- The fixed axle of a recoil starter's reel. It hangs from a steel base plate.
- Datum: the plate's underside; lengths run down from it.
- Plate: 1.6 mm mild steel with an 11.2 mm hole.
- Rewind spring: strip 7 mm wide, from 2.1 to 9.1 mm; its eye presses sideways with up to 48 N and must not touch the reel's hub.
- Reel: glass-filled nylon, bore from 7.8 to 24.6 mm, 15.15 mm at the lower end and widening upwards by 0.6° a side. It turns and rewinds under a light spring. The top of its hub, 18.8 mm across, centres the rewind spring's eye until the post goes in.
- Shoulder screw from below: M6, 11 mm of thread, 9 mm shoulder seating at 16.1 mm. A coil spring of 11.6 mm outside diameter surrounds the shoulder and bears at the same depth.
- Load: 250 N sideways at 15.2 mm.
- Damp and dust; grease is allowed.
- Yearly need: 200,000.

Diameters that step up towards the plate suit cold heading, which wastes little steel at this volume. I use C10C, because it heads and welds easily, and leave it bare under grease.

The journal is 15 mm at its free end and tapers with the reel's bore, so play stays near 0.2 mm along its length. Above it a 20 mm collar, 7.2 mm long, carries the spring's eye on metal that stands still. A 1 mm lead-in helps the eye onto it.

From below, a 12.2 mm well takes the coil spring, and its floor is the screw's seat. The M6 thread has about 9 mm of engagement. A 6.3 mm mouth clears the screw's run-out, so the shoulder seats fully.

On top, an 11 mm spigot centres the post and an 18 mm ring projection makes the weld. The 250 N pull stresses that ring by 250 × 15.2 / 356 = 11 MPa. A 9 mm hollow beyond the thread saves mass.

One miss: the weld sinks the ring by 0.4 mm and draws the post up with it, so the screw and coil spring seat at 21.8 − 6.1 = 15.7 mm, not 16.1 mm. The collar must grow by 0.4 mm at its top, to 7.6 mm, and the post with it.

CAD program (OpenSCAD, mm):

```openscad
// Post. Its collar carries the spiral spring's eye; below it the reel's hub runs in grease.
//
// Z = 0 is the post's free end and z runs up; the plate's underside lies at 22.2, or 21.8 once the weld has sunk the ring.
// PANEL_Z, POST_END_Z and WELL_Z are heights in the whole starter, where that underside lies at 32.6.

$fn = 96;

PANEL_Z = 35;
SHEET = 0.8;
BASE_T = 1.6;

// at its free end; it tapers as the reel's bore does
POST_D = 15;
POST_END_Z = 10.4;
POST_CHAMFER = 0.4;

// takes the friction spring; the screw's shoulder seats on its floor
WELL_D = 12.2;
WELL_Z = 16.5;

// clears the screw's run-out, so that its shoulder seats
MOUTH_D = 6.3;
MOUTH_L = 2;

// the fixed boss that the spiral spring's eye bears on; its lead-in lifts the eye off the reel
COLLAR_D = 20;
COLLAR_T = 7.2;
COLLAR_LEAD = 1;

// the hollow lightens the collar, beyond the screw's tip
SPIGOT_D = 11;
SPIGOT_H = 1.4;
HOLLOW_D = 9;
HOLLOW_L = 6;

// the projection, drawn before the weld sinks it
WELD_RING_D = 18;
WELD_RING_ROOT = 1.4;
WELD_RING_TIP = 0.6;
WELD_RING_H = 0.4;

THREAD_D = 6;
DRAFT = 0.6;

BASE_Z = PANEL_Z - SHEET - BASE_T;
POST_L = BASE_Z - WELD_RING_H - POST_END_Z;
WELL_L = WELL_Z - POST_END_Z;
HOLLOW_FLOOR = POST_L + SPIGOT_H - HOLLOW_L;

eps = 0.01;

module post_profile() {
    post = POST_D / 2;
    collar = COLLAR_D / 2;
    spigot = SPIGOT_D / 2;
    ring = WELD_RING_D / 2;
    journal = POST_L - COLLAR_T;

    projection = [
        [ring + WELD_RING_ROOT / 2, POST_L],
        [ring + WELD_RING_TIP / 2, POST_L + WELD_RING_H],
        [ring - WELD_RING_TIP / 2, POST_L + WELD_RING_H],
        [ring - WELD_RING_ROOT / 2, POST_L]
    ];

    polygon([
        [0, WELL_L],
        [WELL_D / 2, WELL_L],
        [WELL_D / 2, 0],
        [post - POST_CHAMFER, 0],
        [post, POST_CHAMFER],
        [post + journal * tan(DRAFT), journal],
        [collar - COLLAR_LEAD, journal],
        [collar, journal + COLLAR_LEAD],
        [collar, POST_L],
        each projection,
        [spigot, POST_L],
        [spigot, POST_L + SPIGOT_H],
        [HOLLOW_D / 2, POST_L + SPIGOT_H],
        [HOLLOW_D / 2, HOLLOW_FLOOR],
        [0, HOLLOW_FLOOR]
    ]);
}

module threaded_hole() {
    translate([0, 0, WELL_L - eps]) {
        cylinder(d = MOUTH_D, h = MOUTH_L + eps);
        cylinder(d = THREAD_D, h = HOLLOW_FLOOR - WELL_L + 2 * eps);
    }
}

difference() {
    rotate_extrude() post_profile();
    threaded_hole();
}
```
